On top of a robot's clear plastic deck, 6 mm thick, a power link is pulled out by hand and an aerial stands beside it. The deck needs reinforcing there. One piece a year.

Datum: the robot's centre, x forward, y left.

- The link's neck, 26 mm in x by 38 in y, passes through the deck at (237, -40). The deck's slot there is 29 x 41 mm with 4 mm corners.
- Two aerial feet, with 10 mm threaded stems and 16 mm heads, stand at (215, 0) and (244, 0) and are clamped through the deck.
- Two of the deck's M6 screws are at (269, -70) and (269, 0), and can hold your piece as well.

The deck's front edge is at x = 284.5; stay behind it. An opponent may knock the link sideways with 500 N. It lies in plain view and people's hands reach for it.

A sideways knock would press the link's neck into the edge of a plastic slot. A metal plate with the same slot, 29 x 41 mm, shares that load. Even alone it is lightly loaded: at the neck's narrow end, 500 N on 18 mm of straight edge, 2 mm thick, is 14 MPa.

I cut it by laser from 2 mm 5052-H32 aluminium, which needs no paint, and tumble it so that no edge is sharp to the hand.

It measures 90 x 100 mm, from x = 192 to 282 and y = -82 to 18, with 6 mm corners. That takes in the slot, both aerial feet and the two deck screws, so it needs no screws of its own. It also spreads the aerial's pull over more of the deck than the two 16 mm heads would.

The holes are 6.6 mm for the screws and 10.2 mm for the feet.

The model, in OpenSCAD:

```openscad
// Link plate.

$fn = 96;

DECK_X = 285;
DECK_Y = 100;
RIB_SCREW = 16;  // ridge to the row of screws
TOP_SCREWS = [30, 100, 170];
CLEAR_6 = 6.6;  // clearance hole, ISO 273
PANEL_X = 222;
PANEL_T = 2;
LINK_Y = -40;
SB50 = [16, 36.5, 48];
HANDLE_T = 10;
LINK_SLOT = [29, 41];
LINK_SLOT_R = 4;
LINK_PLATE_X = [192, 282];
LINK_PLATE_Y = [-82, 18];
LINK_PLATE_T = 2;
LINK_PLATE_R = 6;
BUSH_PLAY = 0.2;
WHIP_X = 215;
STAY_X = 244;
FOOT_D = 10;
PANEL_FRONT = PANEL_X + PANEL_T;
LINK_X = PANEL_FRONT + SB50[0] / 2;
LINK_SLOT_X = LINK_X + HANDLE_T / 2;
FEET_XY = [[WHIP_X, 0], [STAY_X, 0]];
TOP_SCREWS_XY = [for (step = TOP_SCREWS) [DECK_X - RIB_SCREW, step - DECK_Y]];
PLATE_SCREWS_XY = [TOP_SCREWS_XY[0], TOP_SCREWS_XY[1]];  // these two also hold the link plate

module rounded_rectangle(size, r, center = false) {
    offset(r = r) offset(delta = -r) square(size, center = center);
}

module holes(diameter, spots) {
    for (spot = spots) translate(spot) circle(d = diameter);
}

module plate() {
    linear_extrude(height = LINK_PLATE_T)
        difference() {
            translate([LINK_PLATE_X[0], LINK_PLATE_Y[0]])
                rounded_rectangle([LINK_PLATE_X[1] - LINK_PLATE_X[0], LINK_PLATE_Y[1] - LINK_PLATE_Y[0]], LINK_PLATE_R);
            translate([LINK_SLOT_X, LINK_Y])
                rounded_rectangle(LINK_SLOT, LINK_SLOT_R, center = true);
            holes(CLEAR_6, PLATE_SCREWS_XY);
            holes(FOOT_D + BUSH_PLAY, FEET_XY);
        }
}

plate();
```
